Under a drone's frame hangs a tray for battery, camera and parachute cradle (x forward, y left, in mm). It hangs by M3 screws from 14 mm posts at (-27, ±40) and (114, ±40) and a spacer at (164, 0), and leg mounts stand beside it at x 66 from y ±43 outward. Below it go a battery 136 × 50 centred at x 67, held by 21 mm straps at x 38 and 86, two cradle bars with M3 threads at x -56 and -7, y ±12, and a 0.3 kg camera at x 182, with a 1/4-20 screw or a strap up to 21 wide; a servo lead is tied down near (-10, 35) and the main lead near (-60, 34). A hard landing loads it with 35 N in all, the weather is dry, and 1,500 a year are needed.

Everything hangs from one level, so a flat plate will do, and I rout it from 2 mm phenolic laminate.

The battery decides the middle. There the tray narrows to 50 mm, the battery's own width, so each strap runs straight round both, and the leg mounts stay well clear. This waist also takes the most bending. Even with the whole 35 N halfway between the posts, 141 mm apart, it sees 35 × 141 / 4 / 33 = 37 MPa; the real load is spread.

Before and behind the waist the tray widens to 98 mm to reach the posts, and a window in each wide part saves mass. The nose has a 6.6 mm hole for the camera's screw and two slots of 24 × 3 mm for a strap. Pairs of small slots take the cable ties, so no clips have to be added.

The part in CadQuery (millimetres):

```python
"""Battery tray."""

import cadquery as cq

SIDES = (-1, 1)  # right, left
WINDOW_R = 5
M3_HOLE = 3.2
PLATE_T = 2
TIE_SLOT = (6, 2.5)
TIE_BRIDGE = 7.5
TRAY_OUTLINE = [(-72, 24, 3), (-82, 26, 3), (-78, 38, 5), (-36, 49, 10), (-16, 49, 10), (24, 25, 8), (100, 25, 4), (106, 49, 7), (124, 49, 7), (139, 32, 8), (198, 32, 6)]
TRAY_WINDOWS = [(-31, 0, 34, 40), (130, 0, 50, 36)]  # the waist between them carries the battery
SERVO_TIE, INLET_TIE, INLET_BRIDGE = (-10, 35), (-60, 34), 13
CAMERA_X, CAMERA_HOLE, NOSE_SPACER = 182, 6.6, (164, 0)  # for a 1/4-20 camera screw, ISO 1222
CAMERA_SLOT = (24, 3)
CAMERA_SLOT_Y = 26
TRAY_POSTS = [(x, s * 40) for x in (-27, 114) for s in SIDES]
BAR_XS = (-56, -7)
BAR_SCREW_Y = 12


def plate(corners, thickness=PLATE_T):
    """A plate through corners (x, y, radius)."""
    flat = cq.Workplane("XY").polyline([c[:2] for c in corners]).close().extrude(thickness)
    for x, y, r in corners:
        if r:
            flat = flat.edges(cq.selectors.NearestToPointSelector((x, y, thickness / 2))).fillet(r)
    return flat


def both_halves(half):
    return [(x, -y, r) for x, y, r in half] + half[::-1]


BAR_SCREWS = [(x, s * BAR_SCREW_Y) for x in BAR_XS for s in SIDES]

tray = plate(both_halves(TRAY_OUTLINE))

for x, y, length, width in TRAY_WINDOWS:
    window = (
        cq.Workplane("XY")
        .box(length, width, PLATE_T, centered=(True, True, False))
        .edges("|Z")
        .fillet(WINDOW_R)
        .translate((x, y, 0))
    )
    tray = tray.cut(window)

openings = (
    cq.Workplane("XY")
    .pushPoints([*TRAY_POSTS, *BAR_SCREWS, NOSE_SPACER])
    .circle(M3_HOLE / 2)
    .pushPoints([(CAMERA_X, 0)])
    .circle(CAMERA_HOLE / 2)
    .pushPoints([(CAMERA_X, s * CAMERA_SLOT_Y) for s in SIDES])
    .slot2D(*CAMERA_SLOT)
    .pushPoints([(SERVO_TIE[0], SERVO_TIE[1] + s * TIE_BRIDGE / 2) for s in SIDES])
    .slot2D(*TIE_SLOT)
    .pushPoints([(INLET_TIE[0] + s * INLET_BRIDGE / 2, INLET_TIE[1]) for s in SIDES])
    .slot2D(*TIE_SLOT, 90)
    .extrude(PLATE_T)
)

result = tray.cut(openings)
```
